Design the arm that a person turns to hoist a load with a small winch.

Datum: the shaft's axis and the outer face of the winch's frame.
- The shaft's end is 13.85 mm in diameter with two flats 10 mm apart. The flats end 11.6 mm out from the frame, where the thread's relief begins. The arm sits 6.1 mm out from the frame, in a steel channel 28 mm wide inside and 32 mm long. An M10 nut and a 20 mm washer hold it on.
- The drum's bolt sticks out 16 mm from the frame, 79.5 mm from the shaft's axis. Its nut is 16 mm across flats. The arm sweeps over it.
- A grip turns on a spindle with an M8 thread, nutted to the arm's outer end.
- Torque at the shaft: up to 42 N m, with no more than 250 N at the hand.
- Left out in rain and salt.
- 2,000 a year.

The hand force sets the length: 42 N m / 250 N = 168 mm at least. A radius of 180 mm brings it to 233 N.

A straight arm would hit the drum's bolt, so the arm steps out by 25 mm between 25 and 50 mm from the shaft. Over the bolt's end it then has 15 mm of clearance. The step starts beyond the channel, which ends at 16 mm.

The arm is 24 x 6 mm. It drops into the 28 mm channel, and at the shaft hole it bends at 42,000 / 530 = 80 MPa. The flats are worse off. Their couple is about 6.6 kN over 4.8 x 5.5 mm, as the shaft's flats end 0.5 mm short of the arm's outer face. That is some 250 MPa on average and twice that at the corners. That calls for C45, hardened after bending.

The shaft hole is 14.3 mm round and 10.3 mm across the flats; the spindle's hole is 8.3 mm. Both are laser-cut with the outline, clear of the bends. The press brake makes the step with two 9 mm radii, and zinc plating follows hardening.

The part in CadQuery (millimetres):

```python
"""Crank.

The shaft's axis is x = y = 0. The arm's inner face is z = 0, 6.1 mm out
from the winch's frame, and z points away from the frame.
"""

import math

import cadquery as cq

JOURNAL_D = 14
CRANK_AF = 10
KEY_PLAY = 0.3
SADDLE_L = 32
CRANK_R = 180
CRANK_W = 24
CRANK_T = 6
CRANK_STEP_X = 25
CRANK_STEP = 25
CRANK_BEND_R = 9
SPINDLE_HOLE = 8.3


def flats(d, across, height):
    return (
        cq.Workplane("XY")
        .circle(d / 2)
        .extrude(height)
        .intersect(cq.Workplane("XY").rect(d, across).extrude(height))
    )


def crank_hole():
    return flats(JOURNAL_D + KEY_PLAY, CRANK_AF + KEY_PLAY, CRANK_STEP + CRANK_T)


start, end, mid = -SADDLE_L / 2, CRANK_R + CRANK_W / 2, CRANK_T / 2

# the strip rises at 45 degrees between two bends
tangent = (CRANK_BEND_R + mid) * math.tan(math.radians(45 / 2))
diagonal = tangent * math.sqrt(0.5)
top_x, top_z = CRANK_STEP_X + CRANK_STEP, mid + CRANK_STEP
path = (
    cq.Workplane("XZ")
    .moveTo(start, mid)
    .lineTo(CRANK_STEP_X - tangent, mid)
    .tangentArcPoint((CRANK_STEP_X + diagonal, mid + diagonal), relative=False)
    .lineTo(top_x - diagonal, top_z - diagonal)
    .tangentArcPoint((top_x + tangent, top_z), relative=False)
    .lineTo(end, top_z)
)

outline = (
    cq.Workplane("XY")
    .moveTo((start + end) / 2, 0)
    .slot2D(end - start, CRANK_W)
    .moveTo(CRANK_R, 0)
    .circle(SPINDLE_HOLE / 2)
    .extrude(CRANK_STEP + CRANK_T)
)

crank = (
    cq.Workplane("YZ", origin=(start, 0, mid))
    .rect(CRANK_W, CRANK_T)
    .sweep(path)
    .intersect(outline)
    .cut(crank_hole())
)

result = crank
```
